Children program a toy robot by plugging cams under a sliding bar. This one makes a quarter turn. One per kit, 30,000 a year.

Heights are from the underside of the bar's ledge, which is 1.5 mm thick. It has a row of 2.6 mm holes, 4.3 mm apart. The row's centre is 1.8 mm from the channel's side wall. Above the ledge there is 4.3 mm of free height.

A sprung finger, 2.9 mm wide with a 1 mm round tip, rests 0.5 mm below the datum. The cam must press it down to 4.6 mm and let it up again, with the bar moving either way. The finger pushes back with about 2.6 N. The robot turns about 17 degrees for each millimetre of bar, but only while the finger is more than about 2.7 mm below its rest.

The cam goes in and out by hand, hundreds of times, and must not fall out or swivel.

A quarter turn takes 90 / 17 = 5.3 mm of bar. With ramps of 45 degrees and a round finger, the inner 1.8 mm of each ramp counts too, so a flat of 3.5 mm gives 7.1 mm. The surplus is for slip on the floor. The whole cam is 11.5 mm long and alike at both ends, so it works either way.

Two pegs, one hole apart, stop it swivelling. They are 2.5 mm thick and slide in. A slit of 0.9 mm runs down each peg into the body and leaves its outer half as a sprung jaw, with a bead that stands 0.25 mm over the hole's edge. The slit stops 1 mm short of the cam's face, so the jaw is long and bends gently.

Acetal suits both the sprung jaws and the sliding finger. The cam is 3 mm thick, which clears the side wall by 0.3. It is moulded on its side, so slits and beads draw without slides.

CAD program (build123d, mm):

```python
"""Medium cam. x runs along the bar from the cam's middle, y up from the underside of the ledge, z across the bar.
BED_Z (the bar's underside) and CAM_Z (the cam's lowest face) are heights above the floor that the robot stands on."""

from math import atan2, degrees, hypot, pi, radians, sqrt, tan
from build123d import *

CUT = Mode.SUBTRACT
SIDES = (1, -1)  # the cam's two ends
DRAFT = 1
WALL = 1.5
LEAD_IN = 0.3
MODULE = 0.5
BED_Z = 38
RACK_TEETH = 93
BAR_L = RACK_TEETH * pi * MODULE
BAR_H = 5.5
BAR_STEPS = 34
PEG_D = 2.5
PEG_L = 3.8
HOLE_PITCH = BAR_L / BAR_STEPS
PEG_SLIT, PEG_BEAD, CAM_WEB = 0.9, 0.3, 1  # a cam goes in and out at 5 to 10 N
CAM_T, CAM_Z, CAM_RAMP, CAM_RISE, CAM_ROUND = 3, 37.4, 45, 4, 0.5
MEDIUM_DWELL = 3.5


def symmetric(points):
    """An outline from its half at +x."""
    return [*points, *[(-x, y) for x, y in reversed(points) if x]]


def outline(points, radius=0):
    area = sum(a[0] * b[1] - a[1] * b[0] for a, b in zip(points, [*points[1:], points[0]]))
    with BuildSketch() as shape:
        Polygon(*(points if area > 0 else points[::-1]), align=None)
        if radius:
            fillet(shape.vertices(), radius)
    return shape.sketch


def stroke(points, width):
    """A band with round ends along the points."""
    with BuildSketch() as shape:
        for a, b in zip(points, points[1:]):
            with Locations(((a[0] + b[0]) / 2, (a[1] + b[1]) / 2)):
                SlotCenterToCenter(hypot(b[0] - a[0], b[1] - a[1]), width, degrees(atan2(b[1] - a[1], b[0] - a[0])))
    return shape.sketch


def drafted(sketch, start, end, angle=DRAFT):
    """The sketch drawn from z = start to z = end, its walls leaning in by the draft."""
    solids = []
    for face in sketch.faces():
        prism = Solid.extrude(face.moved(Location((0, 0, start))), (0, 0, end - start))
        walls = [f for f in prism.faces() if abs(f.normal_at().Z) < 0.5]
        solids.append(prism.draft(walls, Plane((0, 0, start), z_dir=(0, 0, end - start)), angle) if angle else prism)
    return solids


def pad(sketch, start, end, angle=DRAFT):
    add(drafted(sketch, start, end, angle))


def pocket(sketch, start, end, angle=DRAFT):
    add(drafted(sketch, start, end, angle), mode=CUT)


def lathe(profile, centre=(0, 0), mode=Mode.ADD):
    """Revolves an outline of (radius, z) about an upright axis."""
    plane = Plane((*centre, 0), x_dir=(1, 0, 0), z_dir=(0, -1, 0))
    revolve(plane * outline(profile), Axis((*centre, 0), (0, 0, 1)), mode=mode)


def peg(d, start, end, *centres, draft=0):
    """Pegs of d at start, with a lead-in at end."""
    lead, far = LEAD_IN if end > start else -LEAD_IN, d / 2 - abs(end - start) * tan(radians(draft))
    for centre in centres or [(0, 0)]:
        lathe([(0, start), (d / 2, start), (far, end - lead), (far - LEAD_IN, end), (0, end)], centre)


LEDGE_Z = BAR_H - WALL
pegs = 2
dwell = MEDIUM_DWELL

low, end, slope = CAM_Z - BED_Z - LEDGE_Z, (pegs - 1) * HOLE_PITCH / 2, tan(radians(CAM_RAMP))
reach, web = dwell / 2 + CAM_RISE / slope, CAM_WEB + PEG_SLIT / 2
root = low + max(web, web * sqrt(1 + slope**2) + (end - dwell / 2) * slope)
with BuildSketch() as profile:
    add(outline(symmetric([(dwell / 2, low), (reach, low + CAM_RISE), (reach, 0)])))
    fillet(profile.vertices().group_by(Axis.Y)[0], CAM_ROUND)
with BuildPart() as stems:
    peg(PEG_D, -0.5, PEG_L, *[(k * HOLE_PITCH - end, 0) for k in range(pegs)])
    r = PEG_D / 2 - 0.03
    for s in SIDES:
        lathe([(0, WALL - 0.2), (r - 0.4, WALL - 0.2), (r, WALL + 0.3), (r, WALL + 0.5), (r - 0.45, WALL + 1.7), (0, WALL + 1.7)], (s * (end + PEG_BEAD + 0.03), 0))
with BuildPart() as part:
    pad(profile.sketch, 0, CAM_T / 2)
    pad(profile.sketch, 0, -CAM_T / 2)
    add(stems.part.rotate(Axis.X, -90))
    for x in sorted({-end, end}):
        pocket(stroke([(x, root), (x, PEG_L)], PEG_SLIT), -CAM_T / 2, CAM_T / 2, 0)

result = part.part
```
